- One of four arms that carry the side rails of a pallet gripper and set its width. Distances are from the gripper's centre line.
- It slides in a steel guide, 52 square inside, that ends at 250.
- Its outer end meets the flat side of a rail's sleeve, 50 square, at 500 in the widest setting.
- An M10 screw comes down through the guide at 85 and must fix the arm there and at two narrower settings, 50 and 100 further in.
- A set screw at 20 beyond the centre line presses on the arm from above; on two of the four, a clamp at 210 does so too.
- Load: 900 N down at the rail's centre, 525 out; allow for double. The pallet's share of it hangs on hooks 102 further in, and so twists the rail.
- Needed: 240 a year, for dusty halls.

Standard square tube of 50 x 3 slides in the 52 guide with 2 of play, which the set screw from above takes up. It also matches the sleeve's 50, but the sleeve's corners are rounded by 8, so only the arm's upright walls meet its flat, over a height of 34. Welds there with a throat of 2 are enough: double load, if all of it hung on the hooks, 77 inside the joint, would give 139 N m over 0.77 cm³, or 180 MPa, and such welds in S355 may take 240. Above and below, a gap of 2 to 8 remains, to be filled with weld against the dust.

The arm stands out 250 from its guide, and the load acts at 275 at most. Double load gives 1,800 N x 0.275 m = 495 N m, over 7.8 cm³, or 64 MPa: S355 has plenty in hand, and a heavier wall would only add weight to lift.

I make it 550 long. In the widest setting 300 then stays in the guide, and its tail reaches 50 beyond the centre line, past the set screw.

Three holes of 11, through the upper wall only, lie 135, 185 and 235 from the tail, one for each setting. In the narrowest setting the first hole comes to 15 beyond the centre line, half under a set screw at 20, which would then bear on its edge. The settings leave that hole no other place, so I ask the designer of the guides, and of the deck above them that holds the screw's thread, to move that screw's holes in both from 20 to 30 beyond the centre line. There its middle stays 9.5 clear of the hole's edge, and it finds whole wall in all three settings; the arm needs no change for it. Sawing and drilling is all the work there is.

The part in OpenSCAD (millimetres):

```openscad
// Gripper arm. Z runs outward from its tail, which lies 50 beyond the gripper's centre line in the widest setting; Y is up.

$fn = 96;
eps = 0.01;

ARM = [50, 3];
SLEEVE = [50, 4];
ARM_L = 550;
INDEX_X = 85;
INDEX_PITCH = 50;
RAIL_X = 525;
CLEARANCE_M10 = 11;

module rounded_square(size, r) {
    offset(r = r) square(size - 2 * r, center = true);
}

// EN 10219, along Z from 0.
module square_tube(size, wall, length) {
    linear_extrude(height = length)
        difference() {
            rounded_square(size, 2 * wall);
            rounded_square(size - 2 * wall, wall);
        }
}

ARM_TAIL = RAIL_X - SLEEVE[0] / 2 - ARM_L;

module arm_holes() {
    for (k = [0:2])
        translate([0, ARM[0] / 2 + eps, INDEX_X + k * INDEX_PITCH - ARM_TAIL])
            rotate([90, 0, 0])
                cylinder(d = CLEARANCE_M10, h = ARM[1] + 2 * eps);
}

difference() {
    square_tube(ARM[0], ARM[1], ARM_L);
    arm_holes();
}
```
